- Closes the outer side of an exoskeleton's hip or knee drive.
- Datum: joint axis on the link's outer face. X points to the side that the joint bends to, Y up the link, Z outward.
- Link: round head of 40 mm radius; its tail tapers to Y −149. Two stop lugs reach 50 mm from the axis, near −35° and 185°.
- Five M3 screws come through the link at (−27, −39), (−18, −44), (27, −39), (−20, −138) and (20, −138).
- Inside: drive 78 mm across up to Z 32.5; brake 50 mm across up to Z 55.5, with 0.7 mm free above it; in the tail a circuit board, 50 × 54 mm about (0, −105), with plugs up to Z 25 and leads up to about Z 41 over it; the brake's lead comes down to it from Z 50, and is still at Z 47 at Y −55.
- Two cable plates, 23 mm wide, 3 mm thick and 26.5 mm high, stay on the link: one faces +X at (17, −60), the other −Y at (−3, −149). The first one's gland lies outside the cover.
- It must lift off with the cables in place, and stay within Z 65.
- Knocks from door frames; wiping. 120 a year, no mould.

A mould is ruled out, so the cover is sintered in PA12, sanded and painted. The wall is 2.5 mm.

The head's radius is 43 mm. The sides lean in slightly, which leaves 0.4 mm round the drive at its widest step. At its foot, though, the head's wall stands 0.5 mm outside the link's edge, and through this slit a wet cloth could wet the brake and the board. A lip at the foot, 2 mm high, closes it from one stop lug round to the other: it reaches in to a radius of 39.4 mm and rests on the link, and it still clears the drive by 0.4 mm. The face is a shallow crown, 59 mm high. Left at full wall, the falling crown would clear the brake's rim by only 0.1 mm, so a 53 mm round pocket thins it there to about 1.8 mm.

The cables decide the lower edge. Two notches, 23.5 mm wide and open toward the link, let the cover come down over the cable plates, so it lifts off with everything plugged. A walled recess, 26 mm wide, gives the side gland its room.

Two ears spread from the head over the stop lugs and fade into the wall. Five bosses hold heat-set M3 inserts, so no screw shows outside. The second boss would stand alone, and a web ties it to the first. The boss at (−20, −138) by itself would only graze the wall: they would barely touch at the link and overlap by 0.3 mm at the boss's top, so a knock could break it off. A second web, 6 mm wide and as high as the boss, ties it to the wall.

CAD program (CadQuery, mm):

```python
"""Cover A."""

import math
import cadquery as cq

HEAD_R, COVER_LENGTH, COVER_HEIGHT, COVER_WALL = 43, 149, 59, 2.5
COVER_WAIST, COVER_TAIL, COVER_CORNER, COVER_CROWN, COVER_EDGE = 35, 30.5, 20, 500, 6  # half widths and radii
COVER_LEAN = 13  # the tail's wall leans in on the side that the joint bends to
COVER_LIP = (39.4, 2)  # at the head's foot: inner radius and height
COVER_SCREWS = [(-27, -39), (-18, -44), (27, -39), (-20, -138), (20, -138)]
INLET, OUTLET = (17, -60, 15), (-3, -COVER_LENGTH, 15)  # seats of the cable glands
GLAND_PLATE = 23
GLAND_WALL = 3
LUG_FLEX, LUG_EXTEND = -30, 177  # angles of the lugs' striking faces
CUP_TOP = 39.7
CAP_THICK = 1.8
BRAKE_OD, BRAKE_HEIGHT = 50, 14
BRAKE_ROOM = 0.7


def polar(r, angle):
    return r * math.cos(math.radians(angle)), r * math.sin(math.radians(angle))


GLAND_SEATS = [cq.Workplane("YZ", origin=INLET), cq.Workplane("XZ", origin=OUTLET)]  # Y up, Z out of the cover
BRAKE_Z = CUP_TOP + CAP_THICK


def module_plan(inset=0, lean=0):
    """Round head and tapering tail, of link and cover."""
    head, waist, tail, end = HEAD_R - inset, COVER_WAIST - inset, COVER_TAIL - inset, inset - COVER_LENGTH
    neck, corner = 40 + inset, COVER_CORNER - inset

    def side(foot):
        """Ends of the neck's arc and of the corner's arc, from the head down, for the side at +X."""
        angle = math.atan2(waist - foot, -end)
        s, c = math.sin(angle), math.cos(angle)
        across = waist * c + neck
        down = math.sqrt((head + neck) ** 2 - across**2)
        x, y = across * c - down * s, -across * s - down * c  # centre of the neck's arc
        part = head / (head + neck)
        setback = corner * math.tan(math.pi / 4 - angle / 2)
        return [
            (x * part, y * part),
            (x - neck * c, y + neck * s),
            (foot + setback * s, end + setback * c),
            (foot - setback, end),
        ]

    right = side(tail - lean)
    left = [(-x, y) for x, y in side(tail)]
    return (
        cq.Workplane("XY")
        .moveTo(*right[0])
        .threePointArc((0, head), left[0])
        .tangentArcPoint(left[1], relative=False)
        .lineTo(*left[2])
        .tangentArcPoint(left[3], relative=False)
        .lineTo(*right[3])
        .tangentArcPoint(right[2], relative=False)
        .lineTo(*right[1])
        .tangentArcPoint(right[0], relative=False)
        .close()
        .val()
    )


def cover_body(inset):
    """Drafted walls under a crowned face."""
    top = module_plan(inset + 2, COVER_LEAN).moved(cq.Location((0, 0, 60)))
    walls = cq.Solid.makeLoft([module_plan(inset), top], True)
    crown = cq.Workplane("XZ", origin=(0, -5, COVER_HEIGHT - COVER_CROWN)).sphere(COVER_CROWN - inset)
    return cq.Workplane(obj=walls).intersect(crown).faces("%SPHERE").edges().fillet(COVER_EDGE - inset)


def web(start, end, width, height):
    """A round-ended rib on the XY plane, from point to point."""
    dx, dy = end[0] - start[0], end[1] - start[1]
    return (
        cq.Workplane("XY")
        .center((start[0] + end[0]) / 2, (start[1] + end[1]) / 2)
        .slot2D(math.hypot(dx, dy) + width, width, math.degrees(math.atan2(dy, dx)))
        .extrude(height)
    )


def make_cover_a():
    x, y, z = INLET
    ears = [  # over the two stop lugs: the tip, and where the ear runs into the wall
        ([(-30, 14), polar(54, LUG_EXTEND + 4), polar(54, LUG_EXTEND + 15), (-28, -38)], [(-30, 8), (-39, 3), (-37.5, -12), (-28, -22)]),
        ([(28, -44), polar(52, LUG_FLEX - 10), polar(52, LUG_FLEX), (30, -10)], [(26, -34), (31.5, -32), (33.5, -20), (28, -12)]),
    ]
    inner, outer = COVER_LIP[0], HEAD_R - 1
    middle = (LUG_FLEX + LUG_EXTEND) / 2
    lip = (  # it rests on the link from lug to lug, and closes the slit under the head's wall
        cq.Workplane("XY")
        .moveTo(*polar(inner, LUG_FLEX))
        .threePointArc(polar(inner, middle), polar(inner, LUG_EXTEND))
        .tangentArcPoint(polar(outer, LUG_EXTEND), relative=False)
        .threePointArc(polar(outer, middle), polar(outer, LUG_FLEX))
        .tangentArcPoint(polar(inner, LUG_FLEX), relative=False)
        .close()
        .extrude(COVER_LIP[1])
    )

    body = cover_body(0)
    cover = body
    for tip, root in ears:
        sections = [
            cq.Wire.makePolygon([(*p, height) for p in points], close=True)
            for points, height in ((tip, 0), (tip, 17), (root, 47))
        ]
        cover = cover.union(cq.Workplane(obj=cq.Solid.makeLoft(sections, True)))
    cover = cover.cut(cover_body(COVER_WALL))

    # room for the brake's rim
    cover = cover.cut(
        cq.Workplane("XY", origin=(0, 0, BRAKE_Z)).circle((BRAKE_OD + 3) / 2).extrude(BRAKE_HEIGHT + BRAKE_ROOM)
    )

    # the inlet's gland lies in this recess
    housing = cq.Workplane("XY", origin=(x - COVER_WALL, y - 15.5, 0)).box(30, 31, z + 15.5, centered=False)
    recess = cq.Workplane("XY", origin=(x, y - 13, 0)).box(60 - x, 26, z + 13, centered=False)
    cover = cover.union(body.intersect(housing)).cut(recess)

    # it comes down over the gland plates, and no lead hangs on it
    for seat in GLAND_SEATS:
        cover = cover.cut(
            seat.pushPoints([(0, -z / 2 + GLAND_PLATE / 4, -GLAND_WALL)])
            .box(GLAND_PLATE + 0.5, z + GLAND_PLATE / 2 + 0.5, 3 * GLAND_WALL)
        )

    bosses = cq.Workplane("XY").pushPoints(COVER_SCREWS).circle(4.8).extrude(9)
    # pockets for M3 heat-set inserts
    inserts = cq.Workplane("XY").pushPoints(COVER_SCREWS).circle(4 / 2).extrude(7.5)
    return (
        cover.union(bosses)
        .union(web(*COVER_SCREWS[:2], 6, 9))  # it ties the second boss to the first
        .union(web(COVER_SCREWS[3], (-22.5, -140.5), 6, 9))  # it ties the fourth boss to the wall, and ends inside the wall
        .union(lip)
        .cut(inserts)
    )


result = make_cover_a()
```
